- Gives a robot's user a place on the elbow to connect two air lines and one signal socket.
- Mounting: an upright milled pad, 63 × 35 mm, with its long side vertical and two M6 threads 36 mm apart on the long centre line. Measure from the pad's centre.
- The air couplings are M10x1 bulkhead fittings with 16 mm hexagons, front and back; a spanner must get round them. The socket needs a round 28 mm hole.
- Hoses come along the arm from behind and leave toward the wrist, parallel to the pad.
- Nothing may stand out more than 90 mm from the pad.
- A snagged hose can pull with 200 N.
- Coolant mist; 300 wanted each year.

Hoses that run parallel to the pad want a wall square to it, so this is an angle: a foot on the pad and a leg that stands out 76 mm. Laser-cut S235 with a single bend makes it without welding.

The leg is 78 mm wide. Both air holes, 10.5 mm, sit near its upper edge, 22 and 60 mm out from the pad. The 38 mm between them leaves room for a spanner. The 28 mm socket hole lies below them, 36 mm out. The outer corners are rounded to 9 mm, since people reach past them.

With 200 N on the outer fitting, the foot sees 12 N m at its row of screw holes, where 65 mm of width remains. At 4 mm thickness that is 12,000 / (65 × 4² / 6) = 69 MPa, far below yield.

The foot has two 6.6 mm holes for M6 screws. The plate is powder coated black.

The part in FreeCAD (millimetres):

```python
"""User plate. The origin is the pad's centre; x points toward the wrist, y down and z out from the pad."""

import math

import FreeCAD as App
import Part
from FreeCAD import Vector

CLEARANCE = {3: 3.4, 4: 4.5, 5: 5.5, 6: 6.6, 8: 9, 10: 11, 12: 13.5, 16: 17.5}

COVER_SHEET = 4
AIR_HOLE = 10.5
USER_BRACKET = (-16, 23, 76, 78)  # the foot from and to, leg, width
USER_SCREWS = (6, [(-18, 0), (18, 0)])  # size, spots
USER_HOLE, USER_AIR = (-10, 36, 28), [(28, 22), (28, 60)]  # up, out, diameter of the spare socket hole; air fittings


def angle(sizes, thickness, screws, leg_holes, corner):
    """A bracket with one bend: the foot runs along x, the leg rises at its end. Holes in the leg are (diameter, across, height)."""
    (start, end, leg, width), t = sizes, thickness
    size, spots = screws

    def point(x, z):
        return Vector(x, -width / 2, z)

    def bend(radius):
        """A quarter circle from the foot to the leg."""
        x, z, d = end - 2 * t, 2 * t, radius * math.sqrt(0.5)
        return Part.Arc(point(x, z - radius), point(x + d, z - d), point(x + radius, z)).toShape()

    leg_side = Part.makePolygon([point(end, 2 * t), point(end, leg), point(end - t, leg), point(end - t, 2 * t)])
    foot_side = Part.makePolygon([point(end - 2 * t, t), point(start, t), point(start, 0), point(end - 2 * t, 0)])
    profile = Part.Wire([bend(2 * t)] + leg_side.Edges + [bend(t)] + foot_side.Edges)
    bracket = Part.Face(profile).extrude(Vector(0, width, 0))

    # the two upper corners of the leg
    corners = [e for e in bracket.Edges
               if abs(e.CenterOfMass.z - leg) < 0.01 and abs(abs(e.CenterOfMass.y) - width / 2) < 0.01]
    bracket = bracket.makeFillet(corner, corners)

    holes = [Part.makeCylinder(CLEARANCE[size] / 2, t, Vector(x, y, 0)) for x, y in spots]
    for diameter, across, height in leg_holes:
        holes.append(Part.makeCylinder(diameter / 2, t, Vector(end - t, across, height), Vector(1, 0, 0)))
    return bracket.cut(holes)


result = angle(USER_BRACKET, COVER_SHEET, (USER_SCREWS[0], [(y, -x) for x, y in USER_SCREWS[1]]),
               [(USER_HOLE[2], -USER_HOLE[0], USER_HOLE[1])] + [(AIR_HOLE, -up, out) for up, out in USER_AIR], 9)
Part.show(result)
```
